A panel handling gantry rests one end of its beam on a seat plate, 330 × 400 mm and 20 thick, welded on top of a steel tube 150 wide and 360 high with 5 mm walls. The plate overhangs the tube by 90 mm on both sides, and the beam's outer bolts pass through it 60 mm outside the tube's wall. Design the bracket that supports this overhang from below. Two stand on each side, 122 mm either way from the plate's middle; the nearest bolts are at 165 mm and stick out 22 mm underneath. In the worst case 4 kN lands on one outer bolt row. The machine works indoors, and 160 brackets are needed a year.

Two brackets share 4 kN, so each takes 2 kN at 60 mm from the wall, or 120 N m. The steel hardly notices that; the tube's 5 mm wall is what needs care. I run the bracket 330 mm down the wall, so the moment becomes a push and a pull of 120 / 0.33 = 360 N. A bracket 80 mm high would press with 1.5 kN.

It is a flat S235 plate, 12 mm thick, laser cut and welded to plate and tube, then powder coated with them. The foot is 85 mm long, which leaves 5 mm of the overhang for the weld round its end. The outer edge slopes from foot to wall, since the moment falls away downwards. Both tips end blunt, 10 mm wide, because a sharp tip would burn away under the weld.

CAD program (FreeCAD, mm):

```python
"""Header gusset, drawn upside down: the origin is the corner between seat plate and tube, x runs out under the plate and y down the tube's wall."""

import FreeCAD as App
import Part
from FreeCAD import Vector

GUSSET_T, GUSSET_TIP = 12, 10
HEADER_GUSSET = (85, 330)


def cut_plate(points, thickness):
    outline = Part.makePolygon([Vector(x, y, 0) for x, y in [*points, points[0]]])
    return Part.Face(outline).extrude(Vector(0, 0, thickness))


def gusset(foot, height):
    return cut_plate([(0, 0), (foot, 0), (foot, GUSSET_TIP), (GUSSET_TIP, height), (0, height)], GUSSET_T)


result = gusset(*HEADER_GUSSET)
Part.show(result)
```
